- Closes the open back of a bridge beam that houses a motor and cables, and hides the beam's ends. Operators can reach it.
- Datum: middle of the beam's back face.
- Beam: 594 mm long, 81 mm high. M3 threads in the back face, 5.5 mm deep, at x = -270, -90, 90 and 225, each at z = ±34.
- Uprights stand against both ends of the beam; their rear faces lie 16 mm ahead of the beam's back face.
- The motor ends 1.5 mm ahead of the back face.
- It carries nothing, but must not rattle, and comes off for service.
- Wanted: 300 a year.

Behind the uprights the last 16 mm of the beam's ends stay bare, so a flat lid isn't enough. I bend both ends forward into 16 mm flanges. They stop 1 mm short of the uprights and clear the beam's ends by 1 mm each, which takes up bending tolerance.

As nothing bears on it, 1 mm steel will do. Eight M3 screws hold it, at most 180 mm apart along the beam, so the sheet has no long free edge to rattle. The motor stays 1.5 mm from its inside.

The height is the beam's own 81 mm, so top and bottom finish flush. Hands meet those long edges, so they are broken after bending, on a block between the flanges. Then the cover is powder coated.

Laser and press brake need no tool of their own, which suits 300 a year.

The model, in FreeCAD:

```python
"""Beam rear cover. The origin lies 106 mm ahead of the middle of the beam's back face; x points right as seen from the front, y to the rear, z up."""

import math
import FreeCAD as App
import Part
from FreeCAD import Vector

RIGHT = Vector(1, 0, 0)
REAR = Vector(0, 1, 0)
CLEARANCE = {2: 2.4, 3: 3.4, 4: 4.5, 5: 5.5, 6: 6.6, 8: 9}
BASE_X = 297
UPRIGHT = (28, 90)
BEAM_BOLT_Z = 34
BEAM_D = 106
BEAM_Z = 40.5
REAR_COVER_T, REAR_COVER_SCREW_X = 1, (-270, -90, 90, 225)


def both(size, middle=0):
    return (middle - size, middle + size)


def channel_section(half, high, t, r):
    """Sheet bent to a U that stands on y = 0."""
    outer = r + t
    x = half - outer  # middle of the right bend

    def line(x1, y1, x2, y2):
        return Part.LineSegment(Vector(x1, y1, 0), Vector(x2, y2, 0)).toShape()

    def bend(side, radius):
        d = radius * math.sqrt(0.5)
        return Part.Arc(
            Vector(side * (x + radius), outer, 0),
            Vector(side * (x + d), outer - d, 0),
            Vector(side * x, outer - radius, 0),
        ).toShape()

    return Part.Face(Part.Wire([
        bend(-1, outer),
        line(-x, 0, x, 0),
        bend(1, outer),
        line(half, outer, half, high),
        line(half, high, half - t, high),
        line(half - t, high, half - t, outer),
        bend(1, r),
        line(x, t, -x, t),
        bend(-1, r),
        line(t - half, outer, t - half, high),
        line(t - half, high, -half, high),
        line(-half, high, -half, outer),
    ]))


REAR_COVER_SCREWS = [Vector(x, BEAM_D, z) for x in REAR_COVER_SCREW_X for z in both(BEAM_BOLT_Z)]

back = BEAM_D + REAR_COVER_T
section = channel_section(BASE_X + REAR_COVER_T + 1, back - UPRIGHT[1] - 1, REAR_COVER_T, REAR_COVER_T)
section.Placement = App.Placement(Vector(0, back, -BEAM_Z), App.Rotation(RIGHT, 180))
cover = section.extrude(Vector(0, 0, 2 * BEAM_Z))
cover = cover.cut([Part.makeCylinder(CLEARANCE[3] / 2, REAR_COVER_T, point, REAR) for point in REAR_COVER_SCREWS])

result = cover
Part.show(result)
```
